Water must not follow a motor's power lead into its plastic outlet. This part closes the ring between lead and outlet.
- Lead: 7 mm round, rubber jacket.
- Outlet: a seat 8.6 mm in diameter and 2.4 mm deep, open to the outside. Behind it the wall goes on with a 7.2 mm bore. Seat and lead share one axis.
- The part goes on to the lead first, may be bonded to it, and is then pushed into the seat from outside.
- Pull and twist on the lead are taken elsewhere.
- Jets of water and dust, IP55; up to about 100 °C.
- One per motor, 20,000 motors a year.

The gap to fill is (8.6 - 7) / 2 = 0.8 mm wide. A ring with a 1 mm wall is squeezed by 20% in it, firm enough for IP55 and still possible to push in by hand. I split the squeeze evenly: the bore is 6.8 mm, 0.1 mm tight all round on the jacket, and the outside is 8.8 mm, 0.1 mm tight all round in the seat.

It is 2.2 mm long in a 2.4 mm seat. Squeezed rubber has to go somewhere, and the seat's open end lets it bulge. The leading edge has a 0.3 mm chamfer to start it into the seat, since the outlet's mouth is sharp.

Nitrile stands the heat, and so plain a ring can be pressed in a shut mould with many cavities.

The part in build123d (millimetres):

```python
"""Power bush. The seal round the jacket: bonded to it, and squeezed between it and its seat in the outlet."""

from build123d import *

POWER_LEAD_D = 7
POWER_HOLE = (8.6, 2.4, 7.2)  # the bush's seat and its depth, the bore of the wall behind it
POWER_BUSH_GRIP = 0.1  # on its seat and on the jacket


def outline(points, plane=Plane.XY):
    """A polygon through (u, v) or (u, v, corner radius)."""
    with BuildSketch(plane) as sketch:
        with BuildLine():
            Polyline(*[p[:2] for p in points], close=True)
        make_face()
        for u, v, r in (p for p in points if len(p) == 3):
            fillet(sketch.vertices().sort_by_distance((u, v, 0))[0], r)
    return sketch.sketch


def section(points):
    """Half a round piece's section, as (radius, z)."""
    return outline(points, Plane.XZ)


bore, r, length = POWER_LEAD_D / 2 - POWER_BUSH_GRIP, POWER_HOLE[0] / 2 + POWER_BUSH_GRIP, POWER_HOLE[1] - 0.2
with BuildPart() as bush:
    revolve(section([(bore, 0), (r - 0.3, 0), (r, -0.3), (r, -length), (bore, -length)]), Axis.Z)

result = bush.part
```
